This fixed axle carries the rear wheel of a rubber track and also locks the track's tension. 240 a year.

Datum: the floor of the round aluminium carrier that it seats on, outward positive.
- Inward: the carrier's floor, 10 mm thick with a 20 mm bore; the hull's wall, 7.5 mm, with a slot 20.5 mm wide; then a sliding aluminium block (6061-T6), 30 mm thick, tapped M20. Tightening the axle must clamp all three.
- An O-ring 20 x 2 seals round the axle in a recess of the floor, 23.2 mm across.
- Outward: two 25 mm bore bearings with a spacer, clamped as one stack from 62 to 127 mm. Then a washer, 21 mm bore and 3 mm thick, and an M20 lock nut, 24 mm high.
- A spanner can reach in between 22 and 52 mm with the wheel on.

At the limit of grip on dry concrete, the track's two strands together pull with 1.7 kN at 97 mm. Mud and water all round; nothing may stick out past 165 mm.

The load stands 97 mm out from the seat and bends it with 165 N·m, so the axle works as a clamped post. A 35 mm collar bears on the carrier's floor and the M20 end pulls it down into the block. Keeping that face closed takes about 30 kN, or 145 MPa in the thread's 16.25 mm relief. C45 bears that; zinc plating keeps off rust.

The collar runs out to the bearings and sees 39 MPa at its foot. It tapers to 32 mm, so that its shoulder meets only the inner ring. The bearing seat is 24.98 mm, an easy slip fit for rings that stand still. It ends 0.5 mm short of the stack, so the nut clamps rings and not shaft. A 20.9 mm land centres the washer.

Flats 30 mm across lie at 36 to 52 mm, in the open gap. The tension can be reset with the wheel on.

It is turned in two set-ups, then the flats are milled.

The part in OpenSCAD (millimetres):

```openscad
// Idler axle. z is from the carrier's floor. Screwed into the tension block by its flats, it clamps the hull's side.

$fn = 96;
eps = 0.01;

HULL_HALF = 235;
SIDE_T = 2.5;
IDLER_DOUBLER = 5;
TRACK_X = 342;
WEB = 23;
CARRIER_FLOOR = 10;
BLOCK = [30, 40, 88];
THREAD = 20;
PITCH = 2.5;
WASHER = [21, 34, 3];  // ISO 7092, which bears on an inner ring only
SLIP = 0.02;  // comes off a shaft in a standing bearing ring or a keyed hub

IDLER_WALL = SIDE_T + IDLER_DOUBLER;
IDLER_FLATS = [30, 44, 16];  // across, z, width
HUB_BACK = -WEB - 12;
IDLER_END = 30;
IDLER_THREAD = [-CARRIER_FLOOR - IDLER_WALL + 2, -CARRIER_FLOOR - IDLER_WALL - BLOCK[0]];

seat = TRACK_X + HUB_BACK - HULL_HALF - CARRIER_FLOOR;
end = seat + IDLER_END - HUB_BACK - 0.5;

function point(corner) = [corner[0] / 2, corner[1]];
function toward(p, q, distance) = p + (q - p) / norm(q - p) * distance;
function reverse(list) = [for (k = [len(list) - 1 : -1 : 0]) list[k]];

// The half section of a turned piece, from corners [diameter, z] or [diameter, z, chamfer].
module half(corners) {
    n = len(corners);
    polygon([
        for (k = [0 : n - 1])
            let (c = corners[k], p = point(c))
            if (len(c) > 2)
                each [for (j = [k + n - 1, k + 1]) toward(p, point(corners[j % n]), c[2])]
            else
                p
    ]);
}

module spanner_flats(across, z, width) {
    for (s = [-1, 1])
        translate([s * (across / 2 + 2.5), 0, z])
            cube([5, 40, width], center = true);
}

// Corners of a threaded end with its relief, from the shoulder to the axis.
function stud_end(d, p, shoulder, end) =
    let (relief = shoulder + sign(end - shoulder) * 2 * p)
    [[d - 1.5 * p, shoulder], [d - 1.5 * p, relief], [d, relief], [d, end, 0.7 * p], [0, end]];

// A threaded end behind a land that centres its washer.
function washer_end(d, p, washer, shoulder, end) =
    let (land = washer[0] - 0.1, t = washer[2])
    concat([[land, shoulder], [land, shoulder + t]], stud_end(d, p, shoulder + t, end));

difference() {
    rotate_extrude()
        half(concat(
            reverse(stud_end(THREAD, PITCH, IDLER_THREAD[0] + 5, IDLER_THREAD[1])),
            [
                [19.95, IDLER_THREAD[0] + 5],
                [19.95, 0],
                [35, 0, 0.5],
                [35, seat - 6],
                [32, seat - 2],
                [32, seat],
                [25 - SLIP, seat],
                [25 - SLIP, end, 0.8]
            ],
            washer_end(THREAD, PITCH, WASHER, end, end + 30)
        ));
    spanner_flats(IDLER_FLATS[0], IDLER_FLATS[1], IDLER_FLATS[2]);
}
```
